Design the base of a small robot arm. Datum: table top z = 0, waist axis x = y = 0, x forward.

- Table: M8 bolts at x, y = ±80, driven from above. Space 230 wide, 300 long.
- Waist ring: 190 across, seated at z 189, spigot 140 × 13, eight M5 on a 164 circle.
- Waist motor: hangs inside from the ring, down to z 30 and back to x −100, 68 wide, but 132 at x −15.
- Connector plate, 116 × 104: on x −149, M4 at y ±50, z 48 and 140.
- Battery lid, 90 × 110: on y 81, M3 at x −63 and 17, z 45 and 145.
- Bottom plate, 5 thick, clear of the table: M4 at (82, 0), (−146, 0), (−118, ±78), (0, ±78).
- Cable bar: from below on z 15, M4 at x −118, y ±64.
- Right side: an opening for a hand, covered by a sheet shield bent to radius 95. M4 at z 170, −59° and −106° from x, and at z 36, −72° and −106°.
- Protective earth of the 200 V motors: two M4 in the iron, on x −142 at y 26 and 39, z 62, inside the connector plate's opening.

A crash tips it with about 1.3 kN m. Indoors. 900 a year.

The base stands still, so I use cast iron for stiffness at low cost. At 900 a year a sand mould with one core gives the closed box and its windows without an expensive die.

The box is 160 wide with walls of mostly 7 to 8 mm and stands on a foot 200 × 261. The rear bolts at y ±80 would hit its sides. Each side therefore has a flute about 24 wide, running in to y 67 and open to the top, so bolt and key go straight down. The foot is spot faced at z 18.5.

In a crash the tipping lever from foot edge to far bolts is 180 mm, so each of two bolts takes 1300 / 0.18 / 2 = 3.6 kN, which an M8 carries.

The top widens into a collar 190 across, with the 140 seat bored in it. The bottom is recessed 8 mm, so the 5 mm plate stays 3 mm off the table. The foot is machined first, as the datum for the rest.

The model, in CadQuery:

```python
"""Base."""

import math
import cadquery as cq

DRAFT = math.tan(math.radians(1.1))
LEAD_IN = 0.5
PITCH = {3: 0.5, 4: 0.7, 5: 0.8}
CLEAR = {8: 9}
CENTRE = [(0, 0)]


def ring_of(pcd, count):
    turns = [math.radians(360 * k / count) for k in range(count)]
    return [(pcd / 2 * math.cos(t), pcd / 2 * math.sin(t)) for t in turns]


def grid(us, vs):
    return [(u, v) for u in us for v in vs]


def oblong(u0, u1, v0, v1, r=0):
    return [(u0 + r, v0 + r, r), (u1 - r, v0 + r, r), (u1 - r, v1 - r, r), (u0 + r, v1 - r, r)]


def tangents(corners):
    """The outward angle of the straight that leaves each corner."""
    return [math.atan2(b[1] - a[1], b[0] - a[0]) - math.acos((a[2] - b[2]) / math.dist(a[:2], b[:2])) for a, b in zip(corners, corners[1:] + corners[:1])]


BASE_HALF, BASE_REAR, BASE_WALL, BOX_TOP = 80, -150, 8, 180
BASE_PLAN = [(4, 0, BASE_HALF), (BASE_REAR + 24, BASE_HALF - 25, 25), (BASE_REAR + 24, 25 - BASE_HALF, 25)]  # rear box
FOOT_HALF, FOOT_HEIGHT, FOOT_REAR = 100, 22, -161
BOLT_HALF = 80  # M8 on a 160 square
FOOT_BOLTS = grid((-BOLT_HALF, BOLT_HALF), (-BOLT_HALF, BOLT_HALF))
BOLT_SEAT, BOLT_SEAT_D = 18.5, 18  # spot faces for M8x35 with washers
FLUTE_HALF, FLUTE_FLOOR, FLUTE_WALL = 12, 67, 7  # the box's sides are fluted to the top, for the rear bolts and their key
BOLT_FLUTE = oblong(-BOLT_HALF - FLUTE_HALF, -BOLT_HALF + FLUTE_HALF, FOOT_HEIGHT - 2, BOX_TOP + 10, 2)
COLLAR_R, COLLAR_LOW, COLLAR_TOP, RING_SPIGOT = 95, 157, 189, 140
RING_SCREWS = ring_of(164, 8)
BOTTOM_LEVEL = 8
BOTTOM_SCREWS = [(82, 0), (-146, 0), *grid((-118, 0), (-78, 78))]
BOTTOM_BAY = [(23 - BOLT_HALF, BASE_HALF - 8, 8), (-BOLT_HALF, BOLT_HALF, -15), (-23 - BOLT_HALF, BASE_HALF - 8, 8)]  # the foot bears round each rear bolt
BOTTOM_EDGE = [BASE_PLAN[0], *BOTTOM_BAY, *BASE_PLAN[1:], *[(x, -y, r) for x, y, r in BOTTOM_BAY[::-1]]]
BRIDGE_X = -118
BRIDGE_LEVEL = 15
BRIDGE_EDGE = oblong(-9, 9, -71, 71, 4)
BRIDGE_SCREWS = grid([0], (-64, 64))
PANEL_LEVEL = -149
PANEL_WINDOW = oblong(-46, 46, 54, 134, 8)
PANEL_SCREWS = grid((-50, 50), (48, 140))
EARTH_FACE, EARTH_BOSS, EARTH_BOSS_THICK = -142, oblong(19, 50, 51, 69, 4), 12  # cast in a corner of the rear window
EARTH_SCREWS = [(26, 62), (39, 62)]
LID_LEVEL = 81
LID, LID_WINDOW = oblong(-68, 22, 40, 150, 5), oblong(-60, 14, 49, 141, 3)
LID_SCREWS = [corner[:2] for corner in LID]
SIDE_FRAME, SIDE_WINDOW = oblong(-44, 47, 10, COLLAR_LOW + 6, 3), oblong(-30, 33, 46, 140, 6)
SHIELD_SCREWS = [(-59, 170), (-106, 170), (-72, 36), (-106, 36)]  # angle and height
# way, level, corners, height: all metal inside the outline goes, up to this height over the level
BASE_FLATS = [
    ("-z", 0, oblong(FOOT_REAR - 10, FOOT_HALF + 10, -FOOT_HALF - 10, FOOT_HALF + 10), 4),
    ("-z", BOTTOM_LEVEL, [(u, v, r + 4) for u, v, r in BOTTOM_EDGE], BOTTOM_LEVEL),
    ("-z", BRIDGE_LEVEL, [(BRIDGE_X + u, v, r + 3) for u, v, r in BRIDGE_EDGE], BRIDGE_LEVEL - BOTTOM_LEVEL),
    ("+z", COLLAR_TOP, [(0, 0, COLLAR_R + 5)], 4),
    ("-x", PANEL_LEVEL, oblong(-70, 70, 36, 152, 10), 4),
    ("-x", EARTH_FACE, oblong(14, 48, 52, 74, 4), EARTH_FACE - PANEL_LEVEL),
    ("+y", LID_LEVEL, [(u, v, r + 5) for u, v, r in LID], 3),
]
# kind (drill, tap, sink or seat), way, level, points, d, depth, swing about z
BASE_HOLES = [
    ("tap", "-z", BRIDGE_LEVEL, [(BRIDGE_X, v) for _, v in BRIDGE_SCREWS], 4, 9),
    ("tap", "-z", BOTTOM_LEVEL, BOTTOM_SCREWS, 4, 8.5),
    ("drill", "-z", 0, FOOT_BOLTS, CLEAR[8], FOOT_HEIGHT),
    ("seat", "+z", COLLAR_TOP, CENTRE, RING_SPIGOT, 19),
    ("tap", "+z", COLLAR_TOP, RING_SCREWS, 5, 10),
    ("sink", "+z", FOOT_HEIGHT, FOOT_BOLTS, BOLT_SEAT_D, FOOT_HEIGHT - BOLT_SEAT),
    ("tap", "-x", PANEL_LEVEL, PANEL_SCREWS, 4, 9),
    ("tap", "-x", EARTH_FACE, EARTH_SCREWS, 4, 7),
    ("tap", "+y", LID_LEVEL, LID_SCREWS, 3, 12),
    *[("tap", "+x", COLLAR_R, [(0, z)], 4, 8, a) for a, z in SHIELD_SCREWS],
]


def direction(way):
    return cq.Vector(*[float(way[0] + "1") * (axis == way[1]) for axis in "xyz"])


def across(way, level):
    """The workplane across an axis."""
    if way[-1] == "x":
        return cq.Workplane("YZ", origin=(level, 0, 0))
    if way[-1] == "y":
        return cq.Workplane("XZ", origin=(0, level, 0))
    return cq.Workplane("XY", origin=(0, 0, level))


def spots(way, level, points):
    """Places on a face, their z pointing out of it."""
    plane = across(way, level).plane
    return [cq.Location(cq.Plane(plane.toWorldCoords(p), plane.xDir, direction(way))) for p in points]


def outline(corners, way="z", level=0, inset=0):
    def rim(corner, angle):
        return corner[0] + (corner[2] - inset) * math.cos(angle), corner[1] + (corner[2] - inset) * math.sin(angle)

    sketch = across(way, level)
    if len(corners) == 1:
        u, v, r = corners[0]
        return sketch.moveTo(u, v).circle(r - inset)
    out = tangents(corners)
    sketch = sketch.moveTo(*rim(corners[-1], out[-1]))
    for k, corner in enumerate(corners):
        sketch = sketch.lineTo(*rim(corner, out[k - 1]))
        if corner[2] != inset:
            turn = (out[k] - out[k - 1]) % math.copysign(2 * math.pi, corner[2])
            sketch = sketch.threePointArc(rim(corner, out[k - 1] + turn / 2), rim(corner, out[k]))
    return sketch.close()


def prism(corners, way, start, end, inset=0):
    amount = start - end if way == "y" else end - start  # the XZ plane faces -y
    return outline(corners, way, start, inset).extrude(amount)


def drafted(corners, start, end, parting=0, slope=DRAFT):
    """A body that narrows along y away from its parting plane."""
    levels = sorted({start, end} | ({parting} if min(start, end) < parting < max(start, end) else set()))
    wires = [outline(corners, "y", v, slope * abs(v - parting)).val() for v in levels]
    return cq.Workplane(obj=cq.Solid.makeLoft(wires, True))


def spun(section):
    return cq.Workplane("XZ").polyline(section).close().revolve(360, (0, 0, 0), (0, 1, 0))


def flatten(body, way, level, corners, height):
    return body.cut(prism(corners, way[1], level, level + float(way[0] + "1") * height))


def drill(body, kind, way, level, points, d, depth, swing=0):
    r = d / 2
    wall = [(r + LEAD_IN, 0), (r, -LEAD_IN)] if kind == "seat" else [(r, 0)]
    wall.append((r, -depth))
    if kind == "tap":
        pilot = r - PITCH[d] / 2
        wall += [(pilot, -depth), (pilot, -depth - 2 * PITCH[d])]
    tool = spun([(0, 0), *wall, (0, wall[-1][1])]).val()
    turn = cq.Location(cq.Vector(0, 0, 0), cq.Vector(0, 0, 1), swing)
    for spot in spots(way, level, points):
        body = body.cut(cq.Workplane(obj=tool.moved(turn * spot)))
    return body


def base_skin():
    foot = prism(oblong(FOOT_REAR - 1, FOOT_HALF + 1, -FOOT_HALF, FOOT_HALF, 16), "z", -4, FOOT_HEIGHT + 1).intersect(
        drafted(oblong(FOOT_REAR, FOOT_HALF, -3.5, FOOT_HEIGHT, 4), -FOOT_HALF - 1, FOOT_HALF + 1)
    )
    collar = spun(
        [(0, COLLAR_LOW - 4), (BASE_HALF - 6, COLLAR_LOW - 4), (COLLAR_R, COLLAR_LOW), (COLLAR_R, COLLAR_TOP + 3), (0, COLLAR_TOP + 3)]
    ).intersect(drafted(oblong(-170, 120, -20, COLLAR_TOP + 2.9, 4), -FOOT_HALF, FOOT_HALF))
    # under the shield, flush with the collar
    frame = prism([(0, 0, COLLAR_R)], "z", 0, COLLAR_TOP).intersect(drafted(SIDE_FRAME, -50, -FOOT_HALF, -50))
    skin = (
        prism(BASE_PLAN, "z", 5, BOX_TOP + 1)
        .intersect(drafted(oblong(BASE_REAR, 110, -10, BOX_TOP, 10), -FOOT_HALF, FOOT_HALF))
        .union(foot)
        .union(frame)
        .union(drafted(oblong(BASE_REAR - 2, BASE_REAR + 8, 39, 149, 3), -61, 61))  # pad for the connector plate
        .union(drafted(LID, BASE_HALF - 4, LID_LEVEL + 2, BASE_HALF - 4, slope=2 * DRAFT))  # pad for the battery lid
    )
    for s in (1, -1):
        skin = skin.cut(drafted(BOLT_FLUTE, s * FLUTE_FLOOR, s * 102, s * 102))
    return skin.union(collar)


def base_core():
    core = prism(BASE_PLAN, "z", -10, BOX_TOP - 9, BASE_WALL)
    reach = FLUTE_HALF + FLUTE_WALL
    for s in (1, -1):
        sides = sorted((s * (FLUTE_FLOOR - FLUTE_WALL), s * FOOT_HALF))
        core = core.cut(prism(oblong(-BOLT_HALF - reach, -BOLT_HALF + reach, *sides, FLUTE_WALL), "z", -20, BOX_TOP))
        # ledge for the cable bridge
        core = core.cut(prism(oblong(BRIDGE_X - 10, BRIDGE_X + 10, BRIDGE_LEVEL - 3, BRIDGE_LEVEL + 15, 4), "y", s * 56, s * BASE_HALF))
    return (
        core.union(prism([(0, 0, RING_SPIGOT / 2 - 3)], "z", BOX_TOP - 12, COLLAR_TOP + 10))
        .union(prism(PANEL_WINDOW, "x", BASE_REAR - 10, BASE_REAR + 12))
        .cut(prism(EARTH_BOSS, "x", EARTH_FACE - 2, EARTH_FACE + EARTH_BOSS_THICK))
        .union(prism(LID_WINDOW, "y", BASE_HALF - 12, BASE_HALF + 10))
        .union(prism(SIDE_WINDOW, "y", -50, -FOOT_HALF))
    )


piece = base_skin().cut(base_core())
for cut in BASE_FLATS:
    piece = flatten(piece, *cut)
for cut in BASE_HOLES:
    piece = drill(piece, *cut)

result = piece
```
